In a polishing head a belt pulley runs on its own hub, so that belt pull stays off the spindle. This part holds the hub's two bearings. 60 a year.

Datum: the seat on the floor plate, upward positive, in mm.
- Floor plate: a bore of 150, free for 12 mm below the seat; a round recess of 208; four M12 bolts on a circle of 176, in line with the housing beneath.
- Bearings 6013, 65 x 100 x 18: the lower from 5 to 23, the upper from 125 to 143. Only the upper one locates the hub; the lower must be free to shift. Both outer rings slide in.
- Between the bearings the hub carries a spacer of 74 diameter.
- Pulley: a hub of about 101 diameter begins at 147, and the rim, 286 across, at 157.
- Belt pull: about 2 kN sideways at height 182.

Both bearing seats have to be in line with each other and with the plate's bore. The part is therefore round throughout and turned all over from a cast iron blank. Iron is stiff, damps belt noise and bores cleanly.

A spigot of 149.94 mm reaches 8 mm into the plate and centres it. The flange is 204 across, inside the 208 recess, and 14 thick, with four 13.5 mm holes for the M12 bolts.

From there a barrel of 124 mm rises to 145, 2 mm below the pulley's hub and 12 mm below its rim. The belt pulls 48 mm above the upper bearing. At the flange this makes 2000 x 0.168 = 336 N m and only about 3 MPa, so the 12 mm wall is chosen for stiffness.

The seats are 100.02 mm, a sliding fit. Between them a land of 92 mm forms two shoulders. The upper bearing sits on its shoulder, and the lower has 0.2 mm of room to shift.

The part in OpenSCAD (millimetres):

```openscad
// Hub cartridge. The brief's datum, the seat on the floor plate, is at z = 20 here.

$fn = 192;
eps = 0.01;

CLEAR_12 = 13.5;  // ISO 273 medium
FIT = 0.03;  // slip fits: taken off the shaft
SEAT_SLIP = 0.02;  // H7 seats of outer rings that float

FLOOR_T = 20;
REGISTER_D = 150;
REGISTER_H = 8;
HOUSING_CIRCLE = 176;
HUB_BEARING = [65, 100, 18];
HUB_BEARING_Z = [25, 145];
CARTRIDGE_D = 124;
CARTRIDGE_FLANGE = 204;
CARTRIDGE_FLANGE_T = 14;
CARTRIDGE_LAND = 92;
HUB_FLOAT = 0.2;
PULLEY_Z = HUB_BEARING_Z[1] + HUB_BEARING[2];
edge = 1;

seat = HUB_BEARING[1] + SEAT_SLIP;
width = HUB_BEARING[2];
low = FLOOR_T - REGISTER_H;
top = PULLEY_Z + 2;

// Evenly spaced places on a bolt circle.
module ring(d, count, start = 45) {
    for (k = [0 : count - 1])
        rotate([0, 0, start + 360 * k / count])
            translate([d / 2, 0, 0])
                children();
}

// The sketch to revolve; outer corners are chamfered.
module half_section() {
    register_r = REGISTER_D / 2 - FIT;
    flange_r = CARTRIDGE_FLANGE / 2;
    flange_top = FLOOR_T + CARTRIDGE_FLANGE_T;
    body_r = CARTRIDGE_D / 2;
    seat_r = seat / 2;
    land_r = CARTRIDGE_LAND / 2;
    land_low = HUB_BEARING_Z[0] + width + HUB_FLOAT;
    land_top = HUB_BEARING_Z[1];

    polygon([
        // outside, going up
        [register_r - edge, low],
        [register_r, low + edge],
        [register_r, FLOOR_T],
        [flange_r - edge, FLOOR_T],
        [flange_r, FLOOR_T + edge],
        [flange_r, flange_top - edge],
        [flange_r - edge, flange_top],
        [body_r, flange_top],
        [body_r, top - edge],
        [body_r - edge, top],
        // inside, going down
        [seat_r + edge, top],
        [seat_r, top - edge],
        [seat_r, land_top],
        [land_r + edge, land_top],
        [land_r, land_top - edge],
        [land_r, land_low + edge],
        [land_r + edge, land_low],
        [seat_r, land_low],
        [seat_r, low + edge],
        [seat_r + edge, low]
    ]);
}

module cartridge() {
    difference() {
        rotate_extrude() half_section();
        translate([0, 0, FLOOR_T - eps])
            ring(HOUSING_CIRCLE, 4)
                cylinder(d = CLEAR_12, h = CARTRIDGE_FLANGE_T + 2 * eps);
    }
}

cartridge();
```
